Above the eyes of a toy robot sits a metallic-looking brow, 100,000 a year. It lies in a seat 0.6 mm deep in the curved face, about 60 mm wide, from just above the eye screen (z 94 at the middle, measured from the floor) to z 117. Two sockets, 4.9 mm across, run back from the seat at 11 mm to each side and z 104.5; 2.3 mm tapping screws come through their floors from behind and stand 6.5 mm into them. The same screws carry the liner behind the eyes, which they clamp against the sockets' rear ends, 7.2 mm across. So a 50 N thumb on an eye, 28 mm off centre and 12.3 mm below the screws, pulls them rearward.

The screws come from behind, so no fixing shows. Two 4.6 mm bosses on its back reach down the sockets and take the screws in pilots 7.1 mm deep. A thumb on one eye pulls the nearer screw with about 50 × 39/22 = 89 N. Spread over the thread behind the screw's 1.8 mm point, π × 2.3 × 4.7 mm, that is under 3 MPa. Prying by the liner adds more than that again: it tips on the rim of the socket's end, 3.6 mm above the screw, and if the nearer screw takes it all, that is another 50 × 12.3/3.6 = 171 N. The 260 N together make about 7.7 MPa, a third of the 23 MPa or so at which ABS shears. The load is not spread evenly over a thread, so a pull test to at least 260 N should confirm it.

ABS moulds crisply and takes metallic paint well, so it is injection moulded and then sprayed. The plate is about 1.7 mm thick and stands 1.2 mm proud of the face. A central crest rises higher, with a sunk field in it, and two slanted bars on each side give the paint edges to catch the light.

The model, in build123d:

```python
"""Brow."""

from functools import cache
from math import comb, cos, pi, radians, sin, tan
from build123d import *

SLIGHT = 0.6
PILOT_D = 1.8
BOSS_D = 4.6
FACE_ROWS = [(40, 35, 0.5, 43, 5.5, 0.2), (66, 33, 7, 46, 4.3, 0), (96, 45, 15, 65, 3.5, 0.25), (126, 46, 23, 57, 3.2, 0.35),
             (128, 51, 23.5, 42, 2.4, 0), (143, 15, 27, 23, 2.2, 0), (143, 0, 27, 0, 2.2, 0)]
GROWTH = [(0, 1, 1), (0, 1, 0.9), (0, 1, 0.9), (0, 1.1, 1.2), (0.9, 1, 1.1), (1, 0.3, 0.2), (1, 0, 0)]
BROW = [(0, 94.2), (15.7, 97.9), (27.4, 102.2), (30.2, 115.9), (0, 109.3)]  # x, z
CREST = [(0, 108), (3.9, 108), (2.4, 117), (0, 117)]
BROW_SLOTS, BROW_SLOT = [(23, 110.3), (22.2, 105.1)], (7, 2.2, 20)  # middles; length, width, slant
BROW_SCREW, BROW_BOSS_Y = (11, 104.5), -25


def both(half):
    """A closed outline from its half at x >= 0."""
    return [*half, *((-x, v) for x, v in reversed(half) if x)]


def twice(x, v):
    return [(x, v), (-x, v)]


def at_y(y):
    """The plane with x across and z up at that y. Its normal points to the front."""
    return Plane.XZ.offset(-y)


def grown(outline, by):
    """A polygon with its sides moved outward by so much."""
    points = [Vector(*p) for p in outline]
    turning = 1 if sum(a.cross(b).Z for a, b in zip(points, points[1:] + points[:1])) > 0 else -1
    normals = [(b - a).normalized().cross(Vector(0, 0, turning)) for a, b in zip(points, points[1:] + points[:1])]
    return [tuple(p + (m + n) * (by / (1 + m.dot(n))))[:2] for p, m, n in zip(points, normals[-1:] + normals, normals)]


def prism(outline, plane, amount, grow=0, draft=0):
    corners = grown(outline, grow)
    with BuildPart() as part:
        with BuildSketch(plane):
            Polygon(*corners, align=None)
        if draft:
            with BuildSketch(plane.offset(amount)):
                Polygon(*grown(corners, -abs(amount) * tan(radians(draft))), align=None)
            loft(ruled=True)
        else:
            extrude(amount=amount, dir=plane.z_dir)
    return part.part


def from_front(outline, grow=0, back=35):
    """An outline drawn in x and z, carried from the front of the toy back to that y."""
    return prism(outline, at_y(back), back + 50, grow)


def peg(d, plane, length, spots=((0, 0),), draft=SLIGHT):
    """Round pegs or holes that start on a plane at diameter d and narrow along their length."""
    way = plane if length > 0 else plane.reverse()
    tip = d / 2 - abs(length) * tan(radians(draft))
    starts = [Plane(plane.from_local_coords(spot), way.x_dir, way.z_dir) for spot in spots]
    return [Solid.make_cone(d / 2, tip, abs(length), p) if draft else Solid.make_cylinder(d / 2, abs(length), p) for p in starts]


def pilots(plane, depth, spots):
    """The holes that tapping screws cut their threads in."""
    return peg(PILOT_D + abs(depth) * tan(radians(SLIGHT)), plane, depth, spots)


def mirrored(shape):
    return [shape, shape.mirror(Plane.YZ)]


def skin_section(row, way):
    z, half, widest, depth, full, prow = row

    def point(step, side):
        turn = min(max(step / 12, 0), 1) * pi / 2
        reach = (sin(turn) ** full + cos(turn) ** full) ** (-1 / full)
        across = reach * sin(turn)
        along = (1 - prow) * reach * cos(turn) + prow * (1 - across)
        return Vector(side * half * across * (1 - 0.04 * along), widest + way * depth * along, z)

    edges = [Edge.make_line(point(12, -1), point(12, 1))]
    for side in (1, -1):
        ends = [(point(0.01, side) - point(0, side)) * 100, (point(12, side) - point(11.99, side)) * 100]
        edges.append(Edge.make_spline([point(k, side) for k in range(13)], ends, parameters=list(range(13)), scale=False))
    return Wire(edges)


def skin(rows, way, grow):
    rows = [(z + grow * dz, half + grow * dw, widest, depth + grow * dd, *rest) for (z, half, widest, depth, *rest), (dz, dw, dd) in zip(rows, GROWTH)]
    last = len(rows) - 1
    blend = lambda t: [sum(comb(last, k) * t**k * (1 - t) ** (last - k) * v for k, v in enumerate(column)) for column in zip(*rows)]
    return Solid.make_loft([skin_section(blend(0.985 * k / 20), way) for k in range(21)])


@cache
def face_skin(grow=0.0):
    """The front of the head as one solid, grown outward by so much."""
    return skin(FACE_ROWS, -1, grow)


@cache
def make_brow():
    length, width, slant = BROW_SLOT
    with BuildPart() as brow:
        add(from_front(both(BROW), back=-5) & face_skin(1.2))
        add(from_front(both(CREST), back=-10) & face_skin(2.1))
        add(from_front(both([(0, 110.6), (2.4, 111), (1.5, 116), (0, 116)]), back=-10) - face_skin(1.6), mode=Mode.SUBTRACT)
        with BuildPart(mode=Mode.PRIVATE) as slots:
            with BuildSketch(at_y(-15)):
                with Locations(*BROW_SLOTS):
                    RectangleRounded(length, width, 0.7, rotation=slant)
            extrude(amount=30)
        add(mirrored(slots.part & face_skin(2)))
        add(face_skin(-0.5), mode=Mode.SUBTRACT)
        add([boss & face_skin(0.3) for boss in peg(BOSS_D, at_y(BROW_BOSS_Y), 13, twice(*BROW_SCREW), -SLIGHT)])
        add(pilots(at_y(BROW_BOSS_Y), 7.1, twice(*BROW_SCREW)), mode=Mode.SUBTRACT)
    return brow.part


result = make_brow()
```
